Closes a pocket quadcopter's body from above and carries a painted cover. x, y from midway between pivots, z from the ground; nose -y; mm.
- Pivots (±20, -28), (±19, 28). Arm hubs: 9.4 across, bore 3.38 at z 12.6, 3.51 at z 18.8. Arms, 4.6 wide, top z 16.5, fold 110° toward midlength from 27° past sideways.
- Lower shell: outline 31 x 76, seam z 14.8, dipping to 10.1 under the lens. Pivot sockets 3.26, floor z 11.7; a 1.4 screw rises 3 above. Tabs up to z 16 bear on this part's side walls from inside, at (±13.7, ±20.2).
- Cover: 2.8 bosses ending at (0, ±24.5, 20), screwed from below.
- Lens bezel: axis z 15.9, body 9.4, flange 10.4 seated at y -39.1, from inside.
- Camera top (0, -33.4, 19.9), must not lift.
- Flank +x, below z 18.2: USB socket 8 wide, y -12.8; switch lever 2 wide, y 3, travel 2.
- Up to three 0.5 leads enter per pivot, between two 1.3 pegs of the lower shell, top z 18.8. From the pivot, one peg is 4.9 inward and 2.6 toward midlength, the other 5.5 inward and 0.4 away from midlength.
- Warm air must escape.
- 100,000 yearly.

The arms turn on this part as well as on the shell below, so each barrel has a boss reaching down from its roof to z 11.7. The boss is 3.2 mm at its tip and thickens by 0.6° a side toward the root, matching the sleeve with 0.08 mm of play a side. Its tip sits in the shell's socket and takes the screw, so one feature is both bearing and fastening.

I mould it in ABS with 1.15 mm side walls. The notches for socket, switch and arms open at the seam, which leaves the stepped bezel hole in the nose as the only feature that needs a slide.

Two cross members, 6 mm wide and 1 mm thick, carry the cover. A ring on each, 2.92 mm inside, locates the cover's boss. From the front member a 4 mm wide tongue passes 0.1 mm above the camera and keeps it down. A 5 mm passage beside each barrel lets the leads in, and three outlets under the cover's edge let warm air out.

The model, in CadQuery:

```python
"""Upper frame."""

import math
import cadquery as cq

WALL = 1.0
FRAME_WALL = 1.15
DRAFT = 1
CORE_DRAFT = 0.6
EASE = 0.2  # lead-ins, and the inside corners of bores
SHUT_OFF = 3  # where one half of a mould shuts on the other
NOSE_Y, TAIL_Y, HALF_WIDTH = -41.5, 35.2, 15.8
NOSE_CORNER, NOSE_CORNER_R = (13.6, -37.6), 6.5
TAIL_CORNER, TAIL_CORNER_R = (14.3, 31.8), 10.5
OVERHANG = 0.3  # of the canopy over the body
BELLY_Z, SEAM_Z = 6, 14.8
FLOOR_Z = BELLY_Z + WALL
CHIN_Z, CHIN_HALF, CHIN_KNEE, CHIN_END, CHIN_R = 10.1, 2.5, (8.3, 14.1), 12, 5  # the seam dips in a V under the lens
NOSE_PAD_Y = -39.1
DECK_Y, DECK_WIDTH = 24.5, 6  # two cross members of the frame
OUTLETS, OUTLET_LENGTH, OUTLET_Z = (-16, -11, -6), 3.5, 19.7  # warm air leaves under the canopy's edge at -x
CANOPY_T = 1.2
CROWN = [(-44, 22.6), (-30, 25.4), (-16, 26.6), (-2, 26.9), (12, 26.6), (26, 25.4), (40, 22.9)]  # y and height of the ridge
FLANK = [(3, 0.5), (6.5, 1.75), (10.5, 3.0), (14, 4.25), (18, 6.2)]  # x and fall from the ridge
CANOPY_BOSS_D = 2.8
PILOT_RING_H = 0.8
CORNERS = {"front left": (-1, -1, 20), "front right": (1, -1, 20), "rear left": (-1, 1, 19), "rear right": (1, 1, 19)}
PIVOT_Y = 28
OPEN, FOLDED = 27, -83  # arm angles from straight sideways
BARREL_R = 5.85
BARREL_BORE_R = 4.87
BARREL_Z1 = 20
BARREL_EDGE_R = 0.4
NECK_FLARE_R, NECK_FLARE_ANGLE, NECK_LENGTH = 2.5, 116, 9
NECK_END = {-1: 4.3, 1: 2.6}  # how far the neck reaches toward nose or tail
NECK_CORNER_R = 1
RING_R, RING_WIDTH, RING_RISE = 3.4, 0.7, 0.2
DECK_Z = BARREL_Z1 - WALL
POST_TOP_Z = 12.4
SPIGOT = 0.7
BOSS_TIP_Z = POST_TOP_Z - SPIGOT
PASSAGE = 5  # for the leads, from barrel to body
END_PLAY = 0.1
ARM_WIDTH = 4.6
ARM_SEAM_Z = 12.4
ARM_Z1 = 16.5
SLIP = 0.06
SNUG = 0.02
LENS_Z, BEZEL_Y = 15.9, -41.3
BEZEL_D = 9.4
BEZEL_RIM = 1.4
BEZEL_GAP = 0.12
BEZEL_DEPTH = 3.1
BEZEL_WEB = 1.1
CAMERA_BARREL, CAMERA_BODY, CAMERA_GAP = (6.5, 2), (8, 8, 3), 0.2
TONGUE_WIDTH = 4
CAMERA_Y = BEZEL_Y + BEZEL_DEPTH + BEZEL_WEB + CAMERA_GAP  # front face of the lens barrel
CAMERA_BODY_Y = CAMERA_Y + CAMERA_BARREL[1] + CAMERA_BODY[2] / 2
CAMERA_Z1 = LENS_Z + CAMERA_BODY[1] / 2
PILOT_D, CLEAR_D, BOSS_D = 1.1, 1.7, 3.2
CELL_PAD = (16, 22, 0.4)
BAY_HEIGHT = 7.2
BOARD_T = 0.8
FLIGHT_Z = FLOOR_Z + CELL_PAD[2] + BAY_HEIGHT
FLIGHT_TOP = FLIGHT_Z + BOARD_T
USB_AT = (11, -12.8)
USB_SHELL = (7.5, 5, 2.45)
USB_FLANGE = 0.25
SWITCH_AT = (12.1, 3)
SWITCH_LEVER = (2, 2.5, 1.5)
SWITCH_TRAVEL = 2


def polar(radius, angle):
    return radius * math.cos(math.radians(angle)), radius * math.sin(math.radians(angle))


def lean(height, angle=DRAFT):
    return height * math.tan(math.radians(angle))


def pivot(corner):
    side, end, x = CORNERS[corner]
    return side * x, end * PIVOT_Y


def heading(corner, angle):
    """An arm's angle as a direction in the product."""
    side, end, _ = CORNERS[corner]
    x, y = polar(1, angle)
    return math.degrees(math.atan2(end * y, side * x))


def turned(profile, x=0, y=0):
    """A body of revolution about an upright axis, from (radius, height) corners."""
    return cq.Workplane("XZ").polyline(profile).close().revolve(360, (0, 0, 0), (0, 1, 0)).translate((x, y, 0))


def post(radius, z0, z1, x=0, y=0, angle=CORE_DRAFT):
    """A round post or pin that narrows from z0 to z1."""
    return turned([(0, z0), (radius, z0), (radius - lean(abs(z1 - z0), angle), z1), (0, z1)], x, y)


def rib(x, y, length, width, z0, z1, angle=CORE_DRAFT):
    """A rib or pocket that narrows from z0 to z1."""
    return cq.Workplane(origin=(x, y, z0)).rect(length, width).extrude(z1 - z0, taper=angle)


def plan(inset, z):
    """The body's outline from above: four arcs and four corner radii."""
    (nx, ny), (tx, ty) = NOSE_CORNER, TAIL_CORNER
    outline = (
        cq.Workplane()
        .moveTo(-nx, ny)
        .threePointArc((0, NOSE_Y), (nx, ny))
        .threePointArc((HALF_WIDTH, 0), (tx, ty))
        .threePointArc((0, TAIL_Y), (-tx, ty))
        .threePointArc((-HALF_WIDTH, 0), (-nx, ny))
        .close()
        .val()
    )
    outline = outline.fillet2D(NOSE_CORNER_R, [v for v in outline.Vertices() if v.Center().y < 0])
    outline = outline.fillet2D(TAIL_CORNER_R, [v for v in outline.Vertices() if v.Center().y > 0])
    arcs = []
    for arc in outline.Edges():
        centre = arc.arcCenter()
        points = [arc.positionAt(t) for t in (0, 0.5, 1)]
        arcs.append(cq.Edge.makeThreePointArc(*[p + (centre - p).normalized() * inset for p in points]))
    return cq.Wire.assembleEdges(arcs).translate(cq.Vector(0, 0, z))


def drafted(inset, z0, z1, angle):
    """The body's outline at z0, drawn to z1 and narrowing by its draft (widening, if that is negative)."""
    ends = [plan(inset, z0), plan(inset + lean(abs(z1 - z0), angle), z1)]
    return cq.Workplane(obj=cq.Solid.makeLoft(ends, True))


def crown(upper, lower):
    """What lies between two copies of the canopy's surface, raised by upper and by lower."""
    fall = [(-x, dz) for x, dz in FLANK[::-1]] + [(0, 0)] + FLANK
    sections = []
    for y, z in CROWN:
        top = cq.Edge.makeSpline([cq.Vector(x, y, z + upper - dz) for x, dz in fall])
        under = cq.Edge.makeSpline([cq.Vector(x, y, z + lower - dz) for x, dz in fall])
        right = cq.Edge.makeLine(top.endPoint(), under.endPoint())
        left = cq.Edge.makeLine(under.startPoint(), top.startPoint())
        sections.append(cq.Wire.assembleEdges([top, right, under, left]))
    return cq.Workplane(obj=cq.Solid.makeLoft(sections))


def lug_outline(corner, z, inset=0):
    """A pivot barrel and its neck from above; the neck's root is buried in the frame."""
    side, end, x = CORNERS[corner]
    at = lambda u, v: (side * (x + u), end * (PIVOT_Y + v))
    barrel, flare = BARREL_R - inset, NECK_FLARE_R + inset
    touch, (cx, cy) = polar(barrel, -NECK_FLARE_ANGLE), polar(BARREL_R + NECK_FLARE_R, -NECK_FLARE_ANGLE)
    neck = NECK_END[end]
    # centre of the radius between neck and barrel
    reach, v = BARREL_R + NECK_CORNER_R, neck + NECK_CORNER_R
    u = -math.sqrt(reach**2 - v**2)
    return (
        cq.Workplane(origin=(0, 0, z))
        .moveTo(*at(-NECK_LENGTH, neck - inset))
        .lineTo(*at(u, neck - inset))
        .tangentArcPoint(at(u * barrel / reach, v * barrel / reach), relative=False)
        .threePointArc(at(barrel, 0), at(*touch))
        .threePointArc(at(cx, cy + flare), at(cx - flare, cy))
        .lineTo(*at(cx - flare, cy - 1.5))
        .lineTo(*at(-NECK_LENGTH, cy - 1.5))
        .close()
        .val()
    )


def lug(corner, z):
    """A pivot barrel and its neck, from the seam up to z."""
    ends = [lug_outline(corner, SEAM_Z), lug_outline(corner, z, lean(z - SEAM_Z))]
    return cq.Workplane(obj=cq.Solid.makeLoft(ends, True)).faces(">Z").edges().fillet(BARREL_EDGE_R)


def arm_slot(corner, z):
    """The arm's way through a barrel, from the seam up to z; its two ends run along the arm's flanks, 0.05 clear in this part, as the arm stops on the lower shell."""
    sweep = (OPEN - FOLDED) / 2
    apex = (ARM_WIDTH / 2 + lean(SEAM_Z - ARM_SEAM_Z, CORE_DRAFT)) / math.sin(math.radians(sweep))
    x, y = polar(9.5, sweep)
    px, py = pivot(corner)
    return (
        cq.Workplane(origin=(0, 0, SEAM_Z))
        .polyline([(-apex, 0), (x - apex, -y), (BARREL_R + 2, 0), (x - apex, y)])
        .close()
        .extrude(z - SEAM_Z, taper=CORE_DRAFT)
        .rotate((0, 0, 0), (0, 0, 1), heading(corner, (OPEN + FOLDED) / 2))
        .translate((px, py, 0))
        .intersect(post(BARREL_R + 0.25, SEAM_Z, z, px, py, SHUT_OFF))
    )


def chin():
    """The V of the seam under the lens, and all above it up to the seam's level."""
    half = [(CHIN_HALF, CHIN_Z), CHIN_KNEE, (CHIN_END, SEAM_Z)]
    return (
        cq.Workplane("XZ", origin=(0, -35, 0))
        .polyline(half + [(-x, z) for x, z in half[::-1]])
        .close()
        .extrude(30)
        .edges("|Y")
        .filter(lambda e: e.Center().z < SEAM_Z - 0.1)
        .fillet(CHIN_R)
    )


def above_seam():
    return cq.Workplane(origin=(0, 0, SEAM_Z)).box(100, 130, 40, centered=(True, True, False)).union(chin())


ROOM_WAIST_Z = DECK_Z + WALL / 2


def frame_room(z):
    """The room in the frame, from its waist down or up to z."""
    room = drafted(OVERHANG + FRAME_WALL + lean(ROOM_WAIST_Z - SEAM_Z), ROOM_WAIST_Z, z, -DRAFT)
    room = room.cut(rib(0, NOSE_PAD_Y - 5, 40, 10, ROOM_WAIST_Z, z, DRAFT))
    for x, y in map(pivot, CORNERS):
        room = room.cut(post(BARREL_R + 0.3, ROOM_WAIST_Z, z, x, y, DRAFT))
    return room


def frame_openings():
    """What is open to the seam in the frame: barrels, arm slots, lead passages, and the notches for socket and switch."""
    bores = [post(BARREL_BORE_R, SEAM_Z, DECK_Z, *pivot(c)).faces(">Z").edges().chamfer(EASE) for c in CORNERS]
    slots = [arm_slot(c, ARM_Z1 + END_PLAY) for c in CORNERS]
    passages = [rib(side * (x - 5.5), end * (PIVOT_Y - 1.1), 5, PASSAGE, SEAM_Z, DECK_Z) for side, end, x in CORNERS.values()]
    usb = rib(HALF_WIDTH - 0.5, USB_AT[1], 4, USB_SHELL[0] + 2 * USB_FLANGE + 0.8, SEAM_Z, FLIGHT_TOP + USB_SHELL[2] + 2 * USB_FLANGE, SHUT_OFF)
    switch = rib(HALF_WIDTH - 0.5, SWITCH_AT[1], 4, SWITCH_LEVER[0] + SWITCH_TRAVEL + 1, SEAM_Z, FLIGHT_TOP + 2.9, SHUT_OFF)
    return [*bores, *slots, *passages, usb, switch]


def bezel_seat():
    """The stepped hole in the nose."""
    rim, seat = BEZEL_D / 2 + BEZEL_GAP, (BEZEL_D - SNUG) / 2
    hole = turned([(0, 25), (rim + 1.4, 25), (rim, -BEZEL_RIM), (seat, -BEZEL_RIM), (seat, -3), (0, -3)])
    return hole.rotate((0, 0, 0), (1, 0, 0), 90).translate((0, BEZEL_Y, LENS_Z))


def boss_radius(z):
    return BOSS_D / 2 + lean(z - BOSS_TIP_Z, CORE_DRAFT)


def tongue(z0, z1, angle):
    """From the front cross member over the camera."""
    root, tip = -DECK_Y - CANOPY_BOSS_D / 2 - 0.4, CAMERA_BODY_Y - 1
    return rib(0, (root + tip) / 2, TONGUE_WIDTH, root - tip, z0, z1, angle)


def outlets():
    """The notches for warm air, wider toward the canopy."""
    flare = 2 * lean(4, SHUT_OFF)
    return (
        cq.Workplane(origin=(-HALF_WIDTH + 1, 0, OUTLET_Z + 4))
        .pushPoints([(0, y) for y in OUTLETS])
        .rect(3 + flare, OUTLET_LENGTH + flare)
        .extrude(-4, taper=SHUT_OFF)
    )


def canopy_room():
    """All that lies above the canopy's underside, and a little past its edge."""
    return drafted(-0.05, SEAM_Z, 35, -DRAFT).intersect(crown(12, -CANOPY_T))


frame = drafted(OVERHANG - lean(SEAM_Z - CHIN_Z + 1), CHIN_Z - 1, 27, DRAFT).intersect(above_seam())
for c in CORNERS:
    frame = frame.union(lug(c, BARREL_Z1))
frame = frame.cut(frame_room(CHIN_Z - 2)).cut(frame_room(30))

decks = [(0, DECK_Y), (0, -DECK_Y)]
frame = frame.union(
    cq.Workplane(origin=(0, 0, DECK_Z))
    .pushPoints(decks)
    .rect(27.6, DECK_WIDTH)
    .pushPoints(decks)
    .circle(CLEAR_D / 2)
    .extrude(WALL)
)
for opening in frame_openings():
    frame = frame.cut(opening)
frame = frame.cut(canopy_room()).cut(bezel_seat()).cut(outlets())
frame = frame.union(tongue(CAMERA_Z1 + END_PLAY, CAMERA_Z1 + END_PLAY + CANOPY_T, DRAFT))

seat, top = CANOPY_BOSS_D / 2 + SLIP, BARREL_Z1 + PILOT_RING_H
for y in (DECK_Y, -DECK_Y):
    frame = frame.union(turned([(seat, BARREL_Z1), (seat + WALL, BARREL_Z1), (seat + WALL, top), (seat + 0.3, top), (seat, top - 0.3)], 0, y))
inner, outer = RING_R - RING_WIDTH / 2, RING_R + RING_WIDTH / 2
for x, y in map(pivot, CORNERS):
    frame = frame.union(turned([(PILOT_D / 2, BOSS_TIP_Z), (BOSS_D / 2 - 0.2, BOSS_TIP_Z), (BOSS_D / 2, BOSS_TIP_Z + 0.2), (boss_radius(DECK_Z), DECK_Z), (PILOT_D / 2, DECK_Z)], x, y))
    frame = frame.union(turned([(inner, BARREL_Z1), (outer, BARREL_Z1), (outer - 0.1, BARREL_Z1 + RING_RISE), (inner + 0.1, BARREL_Z1 + RING_RISE)], x, y))

result = frame
```
